Where sensor leads and head ribbons leave a circuit board on the moving carriage, something must hold them so that the loops beyond don't tug on the board's sockets. The board lies parallel to an upright aluminium plate, and everything leaves it 11 mm out from that plate, running level. Your datum is a point on the plate midway between two M3 threads, 43 mm apart, one above the other. Four 3 mm leads pass at 13 mm above the datum and at 1, 7 and 13 mm below. They have plugs on their ends. Two flat ribbons, each 16 mm wide and 1 mm thick in its wrap of foam tape, pass together 5.5 mm above the datum, standing edge-on to the plate; their ends are bare. The board's cover ends 4.5 mm to one side of the datum. The carriage starts and stops at 3 m/s² all day. 300 a year.

The cover leaves 4.5 mm on one side, so the grip is a narrow post, 8 mm wide, that stands 23 mm out from the plate. Ears 3 mm thick reach 9 mm beyond it above and below, with holes for the two M3 screws.

Each lead has a 2.6 mm hole 11.1 mm out, in line with where it leaves the board, so it isn't bent at its socket. A 2 mm slit runs from the hole to the post's outer face. The lead is pressed in sideways, plug and all, and the narrower slit keeps it there. A 3 mm hole wouldn't squeeze a 3 mm lead, and a pull along it could still reach the socket. At 2.6 mm the hole pinches the lead by 0.4 mm.

The ribbons share one closed slot, 17 x 1.6 mm, and are threaded through before they are plugged in. In their foam they are 2 mm thick together, so a slot 2 mm high wouldn't grip them either. At 1.6 mm it squeezes the wrapped pair by a fifth.

PA12 gives a little at the slits and needs no mould at this number. Sintered from powder, the post comes out with slits, slot and ears in one piece.

The part in CadQuery (millimetres):

```python
"""Lead post. Holds the sensor leads and head ribbons where they leave the head board; x points out from the lift plate, and y up"""

import cadquery as cq

CLEAR = {3: 3.4, 4: 4.5, 5: 5.5}
SPACER_L = 5
BOARD_T = 1.6
LEAD_POST, LEAD_POST_AT, LEAD_POST_EAR = (23, 8, 34), (82, 34), (3, 9)
LEAD_POST_SCREWS = [way * (LEAD_POST[2] + LEAD_POST_EAR[1]) / 2 for way in (-1, 1)]
LEAD_OUT, LEADS_Z, RIBBONS_Z = SPACER_L + BOARD_T + 4.5, (47, 33, 27, 21), (40, 39)  # where the head board's leads run: gap switch, upper sensor, pointer, lower sensor
COMB_SLIT = 2
RIBBON_SLOT = 17
LEAD_D = 3
RIBBON_T = 1
POST_PINCH = 0.4  # holes and slot are so much smaller than the leads and the wrapped pair of ribbons, to grip them

(out, wide, high), (ear_t, ear) = LEAD_POST, LEAD_POST_EAR
half = [(0, high / 2 + ear), (ear_t, high / 2 + ear), (ear_t, high / 2), (out, high / 2)]
post = (
    cq.Workplane("XY", origin=(0, 0, -wide / 2))
    .polyline(half + [(x, -y) for x, y in half[::-1]])
    .close()
    .extrude(wide)
    .edges("|Z")
    .filter(lambda e: abs(e.Center().y) < high / 2 + 1)
    .fillet(1)
    .pushPoints([(LEAD_OUT, z - LEAD_POST_AT[1]) for z in LEADS_Z])
    .circle((LEAD_D - POST_PINCH) / 2)
    .cutBlind(wide)
    .pushPoints([(LEAD_OUT + out / 2, z - LEAD_POST_AT[1]) for z in LEADS_Z])
    .rect(out, COMB_SLIT)
    .cutBlind(wide)
    .pushPoints([(LEAD_OUT, sum(RIBBONS_Z) / 2 - LEAD_POST_AT[1])])
    .rect(RIBBON_SLOT, 2 * RIBBON_T - POST_PINCH)
    .cutBlind(wide)
)
screw_holes = (
    cq.Workplane("YZ")
    .pushPoints([(y, 0) for y in LEAD_POST_SCREWS])
    .circle(CLEAR[3] / 2)
    .extrude(ear_t)
)

result = post.cut(screw_holes)
```
